- The driven drum of a centrifugal clutch, between a small petrol engine and a belt pulley.
- Datum: the pulley's seating face; distances run down the axis toward the engine.
- Pulley: 48 mm flange on the datum, held by four M4 screws on a 26 mm circle that reach 5 mm below it.
- Clutch shoe: 54 mm across, from 12 to 26 mm down. Two screw heads stand 4 mm above it.
- Friction ring, bought: 54.4 inside, 58 outside, 16 long, to be held round the shoe.
- Centre shaft: 12.03 mm, a press fit.
- Side plates stand 40 mm from the axis.
- 5.5 N m at up to 9,800 rpm; heat at each engagement; dust.
- 100 a year.

Everything here is round about one axis, so I turn it from 7075 bar. The strong alloy matters for the four M4 threads, which have only a 6 mm web to bite in. They pass the torque to the pulley: 5.5 / 0.013 / 4 = 106 N each.

The friction ring is bonded into a 58.1 mm bore, 16 mm deep. The bore then steps down to 54 mm, and that ledge stops the ring so that it covers the shoe with 1 mm to spare at each end. The smaller bore runs on for 5 mm, which puts the web 2 mm clear of the shoe's screw heads.

The wall round the ring is just under 2 mm, and the drum is 62 mm across, well inside the side plates. Above, it tapers to 50 mm, enough to seat the pulley's flange. A 12 mm bore in the web takes the pressed shaft.

CAD program (build123d, mm):

```python
"""Clutch bell. The pulley's seating face, the brief's datum, lies at z = 460; z runs up, away from the engine."""

import math
from functools import cache
from build123d import *

Z = Vector(0, 0, 1)
LEAD_IN = 0.5
PULLEY_Z = 460
PULLEY_SCREW_R = 13
SHOE_Z = 434
SHOE_D = 54
SHOE_T = 14
SHOE_TOP = SHOE_Z + SHOE_T
SHAFT_D = 12


def facing(at, z, x=None):
    """A place whose z axis points along z."""
    return Plane(at, x_dir=x, z_dir=z).location


def polar(r, angle, z=0):
    return Vector(r * math.cos(math.radians(angle)), r * math.sin(math.radians(angle)), z)


def boss(at, along, d, length, mode=Mode.ADD):
    """A cylinder from at, or from each of a list of points."""
    with Locations(*[facing(p, along) for p in (at if isinstance(at, list) else [at])]):
        Cylinder(d / 2, length, align=(Align.CENTER, Align.CENTER, Align.MIN), mode=mode)


def hole(at, along, d, depth):
    boss(at, along, d, depth, Mode.SUBTRACT)


def outline(points, r=0):
    """A polygon whose corners are rounded by r, or by their own third number."""
    with BuildSketch() as sketch:
        corners = [p[:2] for p in points]
        clockwise = sum(a[0] * b[1] - a[1] * b[0] for a, b in zip(corners, corners[1:] + corners[:1])) < 0
        Polygon(*(corners[::-1] if clockwise else corners), align=None)
        for p in points:
            if radius := p[2] if len(p) > 2 else r:
                fillet(sketch.vertices().sort_by_distance((p[0], p[1], 0))[0], radius)
    return sketch.sketch


def stepped(steps, end, lead=LEAD_IN, bore=False):
    """The (d, z) profile of steps (d, from z) up to end, each standing edge chamfered; outside, or as a bore."""
    out, points = (1 if bore else -1), []
    for k, (d, z) in enumerate(steps):
        top = steps[k + 1][1] if k + 1 < len(steps) else end
        proud = [not 0 <= j < len(steps) or out * (steps[j][0] - d) > 2 * lead + 0.3 for j in (k - 1, k + 1)]
        points += [(d + 2 * out * lead, z), (d, z + lead)] if proud[0] and d and lead else [(d, z)]
        points += [(d, top - lead), (d + 2 * out * lead, top)] if proud[1] and d and lead else [(d, top)]
    return points


def turned(outside, inside=None, place=Location(), mode=Mode.ADD):
    """Revolves (d, z) profiles about the z axis of place."""
    inside = inside or [(0, outside[0][1]), (0, outside[-1][1])]
    points = list(dict.fromkeys((d / 2, z) for d, z in outside + inside[::-1]))
    revolve(place * (Plane.XZ * outline(points)), Axis.Z.located(place), mode=mode)


@cache
def make_clutch_bell():
    with BuildPart() as part:
        turned([(61, SHOE_Z - 1), (62, SHOE_Z - 0.5), (62, SHOE_TOP + 6), (50, PULLEY_Z)], stepped([(58.1, SHOE_Z - 1), (SHOE_D, SHOE_TOP + 1), (SHAFT_D, SHOE_TOP + 6)], PULLEY_Z, bore=True))
        hole([polar(PULLEY_SCREW_R, 90 * k, PULLEY_Z) for k in range(4)], -Z, 4, 6)
    return part.part


result = make_clutch_bell()
```
